A wheeled delivery robot rests on four rocking arms, and each needs a support on the flat steel floor of the chassis, 8,000 a year. The support holds a fixed 10 mm pin, level and 21.2 mm above the floor plate; between its bearing points turns an arm that measures 46 mm over its bush flanges and needs 1.5 mm of side room in all, rocks by 3.5 degrees and reaches down to 11.2 mm above the plate. From the point under the middle of the pin, with x along the pin and seen from above, two M6 screws come up through the plate at (9, 9) and (-9, -9) mm and two 5 mm dowels stand at (-9, 9) and (9, -9); a support carries up to 195 N standing and three times that over a door sill. The castor of each front arm stands 64.5 mm to one side of that point, measured along the pin.

The pin wants support on both sides of the arm, so the part is a U bent from one strip of 3.42 mm S235, 36 mm long. Inside it is 47.5 mm wide, the arm's 46 plus the side room, and outside 54.3. The walls do not share a shock evenly: a front castor stands outside the near wall, which so takes more than the whole load. With all 585 N counted at the castor, and 50.9 mm between the middles of the walls, that is at most 585 x (1/2 + 64.5 / 50.9) = 1,034 N. It presses the pin hole with 1,034 / (10 x 3.42) = 30 MPa, far below the steel's yield point of 235 MPa, so plain reamed holes will do.

The walls rise 35 mm above the plate, which leaves 9 mm of steel over the hole, and their corners are rounded to 10 mm. Pressed-in M6 nuts in the floor let the screws be driven from below, where the arm is not in the way. The dowel holes are 5.1 mm, a slip fit. Screws and dowels repeat when the part is turned by half a turn, so it cannot be fitted the wrong way round.

The part in build123d (millimetres):

```python
"""Pivot support."""

import math
from build123d import *

SIDES = (1, -1)
PLATE_Z = 28
PLATE_T = 4.76
PLATE_TOP = PLATE_Z + PLATE_T
CLINCH_HOLE = {4: 5.4, 5: 6.4, 6: 8.7}
DOWEL_PLAY = 0.1  # in the piece that goes on to it
STEEL_T, STEEL_R = 3.42, 4
ARM_W = 44
PIVOT_Z = 54
PIVOT_D = 10
BUSH_FLANGE = 1
END_PLAY = 0.25
FLOAT = 1.25
SUPPORT_W = ARM_W + 2 * (BUSH_FLANGE + STEEL_T) + END_PLAY + FLOAT
SUPPORT_L, SUPPORT_TOP, SUPPORT_BOLT_AT, SUPPORT_DOWEL = 36, 68, 9, (5, 8)


def tan(degrees):
    return math.tan(math.radians(degrees))


def peg(at, way, d, length, draft=0.0):
    """A round pin from a point along a way, which grows by its draft."""
    if not draft:
        return Solid.make_cylinder(d / 2, length, Plane(at, z_dir=way))
    return Solid.make_cone(d / 2, d / 2 + length * tan(draft), length, Plane(at, z_dir=way))


def strip(points, thickness, inner_r):
    """The section of bent stock about a middle line, with one inside radius at every corner."""
    ways = [(Vector(b) - Vector(a)).normalized() for a, b in zip(points, points[1:])]
    pairs = list(zip(ways[:1] + ways, ways + ways[-1:]))
    mitres = [Vector(-(a.Y + b.Y), a.X + b.X) * (thickness / 2 / (1 + a.dot(b))) for a, b in pairs]
    left, right = ([Vector(p) + m * side for p, m in zip(points, mitres)] for side in SIDES)
    section = Face(Wire.make_polygon(left + right[::-1]))
    for (a, b), *both in list(zip(pairs, left, right))[1:-1]:
        for corner, radius in zip(both[:: 1 if a.cross(b).Z > 0 else -1], (inner_r, inner_r + thickness)):
            section = section.fillet_2d(radius, [section.vertices().sort_by_distance(corner)[0]])
    return section


def upright_holes(d, places, low=-300, high=300):
    return [peg((x, y, low), (0, 0, 1), d, high - low) for x, y in places]


def diagonal(x, y, at=(0, 0)):
    return [(at[0] + side * x, at[1] + side * y) for side in SIDES]


t, wall, top = STEEL_T, (SUPPORT_W - STEEL_T) / 2, SUPPORT_TOP - PLATE_TOP
with BuildPart() as support:
    extrude(Plane.XZ * strip([(-wall, top), (-wall, t / 2), (wall, t / 2), (wall, top)], t, STEEL_R), amount=SUPPORT_L / 2, both=True)
    fillet(support.edges().filter_by(Axis.X).group_by(Axis.Z)[-1], 10)
    add(peg((-SUPPORT_W, 0, PIVOT_Z - PLATE_TOP), (1, 0, 0), PIVOT_D, 2 * SUPPORT_W), mode=Mode.SUBTRACT)
    add(upright_holes(CLINCH_HOLE[6], diagonal(SUPPORT_BOLT_AT, SUPPORT_BOLT_AT)), mode=Mode.SUBTRACT)
    add(upright_holes(SUPPORT_DOWEL[0] + DOWEL_PLAY, diagonal(-SUPPORT_BOLT_AT, SUPPORT_BOLT_AT)), mode=Mode.SUBTRACT)

result = support.part
```
